- Front door of an extruder's switchgear compartment. It lets down by hand, lifts off when tilted, and passes cooling air.
- Datum: middle of the opening's lower edge, on the frame's front face; x right, y inward, z up.
- Opening: 711 × 461.5 mm, in a frame 12 mm thick.
- Pivots: two screws with Ø6 shoulders at x ±355.5, y 6, z 13. Their Ø10 heads reach 9.5 mm in from the opening's sides.
- Two quarter-turn latches at x ±304.5, z 370, inserted from the front: body Ø16, fixed cam 14 mm wide reaching 58 mm. Their cases, 26 mm wide, cover from 20 mm above the axis to 76 mm below.
- The compartment's fan has 76 cm² between its hub and its rim.
- A ledge above, projecting 12 mm, sheds drips.
- A stop strip on the frame's back, 200 mm long, reaches 6.5 mm down into the opening at the middle of its top.
- An earth strap and a stay cord join the door to the cabinet. They need an M5 weld stud at x 85, z 49 and a welded eye at x -120, z 435, both on the door's back.
- Fingers must not get in.
- 40 a year, without press tools.

A shallow tray of 1.5 mm DC01 does this without a frame of its own. It measures 705 × 456 mm, which leaves 3 mm at each side, 4 below and 1.5 above. Its 15 mm flanges stiffen the sheet; with the face 3 mm proud, they end level with the back of the 12 mm frame, where the upper one rests on the stop strip.

Slots 6.3 mm wide, open at the bottom, drop over the pivots. The lower flange stops 9 mm short of the sides, because the pivots' heads reach 6.5 mm into the tray and must pass it when the panel is lifted off.

Each latch has a slot of 74 × 16.4 mm. The cam goes through pointing down, and the case then covers the slot.

A turret punch forms 39 louvres one by one. Each opens about 257 mm², together 100 cm² against the fan's 76. They are 3.5 mm high inside, too low for a finger, and face down. They stand 8 mm out from the frame, under the ledge. The tray is folded, the earth stud and the stay's eye are welded on, and it is powder-coated with the stud masked.

CAD program (CadQuery, mm):

```python
"""Drive panel."""

import cadquery as cq

BOTH = (-1, 1)
SHEET_EDGE = 0.3

FRONT_T = 12
PANEL_T = 1.5
PANEL_PROUD = 3
PANEL_GAP = 3
PANEL_DEEP = PANEL_PROUD + FRONT_T
PIVOT = 9
DRIVE_PANEL = (705, 456)
LOUVRE, LOUVRE_PITCH, LOUVRE_COUNT = (80, 12, 5), 17, 13
DRIVE_LOUVRES = (174, 230)
LATCH_IN, LATCH_DOWN, LATCH_BODY, LATCH_SCREWS = 48, 90, 16, (15, -71)
CAM_L = LATCH_IN + PANEL_GAP + 7
LATCH_SLOT, LATCH_PILOT, PIVOT_SLOT = (CAM_L + LATCH_BODY, LATCH_BODY + 0.4), 2.3, (2 * PIVOT + 6.3, 6.3)


def folded(plane, span, width):
    """Bent sheet: a channel with its face on the plane's x axis and a flange down at each end. The inside radius is the sheet's thickness."""
    t, r = PANEL_T, 2 * PANEL_T
    return (
        plane.moveTo(0, -PANEL_DEEP)
        .lineTo(0, -r)
        .tangentArcPoint((r, 0), relative=False)
        .lineTo(span - r, 0)
        .tangentArcPoint((span, -r), relative=False)
        .lineTo(span, -PANEL_DEEP)
        .lineTo(span - t, -PANEL_DEEP)
        .lineTo(span - t, -r)
        .tangentArcPoint((span - r, -t), relative=False)
        .lineTo(r, -t)
        .tangentArcPoint((t, -r), relative=False)
        .lineTo(t, -PANEL_DEEP)
        .close()
        .extrude(width)
    )


def tray(w, h):
    """A panel with four flanges: its face at z = 0, its lower edge on the x axis. Slots in the side flanges drop over the pivots."""
    inset = 2 * PANEL_T + 0.2
    panel = folded(cq.Workplane("XZ", origin=(-w / 2, h - inset, 0)), w, h - 2 * inset).union(
        folded(cq.Workplane("YZ", origin=(PIVOT - w / 2, 0, 0)), h, w - 2 * PIVOT)
    )
    for s in BOTH:
        panel = panel.cut(
            cq.Workplane("YZ", origin=(s * w / 2, 0, -PIVOT)).slot2D(*PIVOT_SLOT).extrude(-s * PANEL_T)
        )
        latch = cq.Workplane("XY", origin=(s * (w / 2 - LATCH_IN), h - LATCH_DOWN, 0))
        panel = panel.cut(
            latch.center(0, -(LATCH_SLOT[0] - LATCH_SLOT[1]) / 2).slot2D(*LATCH_SLOT, 90).extrude(-PANEL_T)
        )
        panel = panel.cut(
            latch.pushPoints([(0, v) for v in LATCH_SCREWS]).circle(LATCH_PILOT / 2).extrude(-PANEL_T)
        )
    return panel


def break_rim(panel):
    """Chamfers the free edges of a panel's flanges."""
    return panel.edges("<Z").filter(lambda edge: edge.Length() > PANEL_DEEP).chamfer(SHEET_EDGE)


def make_panel(size, louvres):
    length, width, high = LOUVRE
    hood = (
        cq.Workplane("YZ", origin=(-length / 2, 0, 0))
        .polyline([(-width / 2, 0), (width / 2, 0), (-width / 2, high)])
        .close()
        .extrude(length)
        .intersect(
            cq.Workplane("XZ", origin=(0, width / 2, 0))
            .polyline([(-length / 2, 0), (length / 2, 0), (length / 2 - high, high), (high - length / 2, high)])
            .close()
            .extrude(width)
        )
        .solids()
        .val()
    )
    hoods = (
        cq.Workplane("XY", origin=(0, louvres[1], 0))
        .rarray(louvres[0], LOUVRE_PITCH, 3, LOUVRE_COUNT)
        .eachpoint(lambda place: hood.moved(place), useLocalCoordinates=True)
    )
    return break_rim(tray(*size)).union(hoods).cut(hoods.translate((0, 0, -PANEL_T)))


result = make_panel(DRIVE_PANEL, DRIVE_LOUVRES)
```
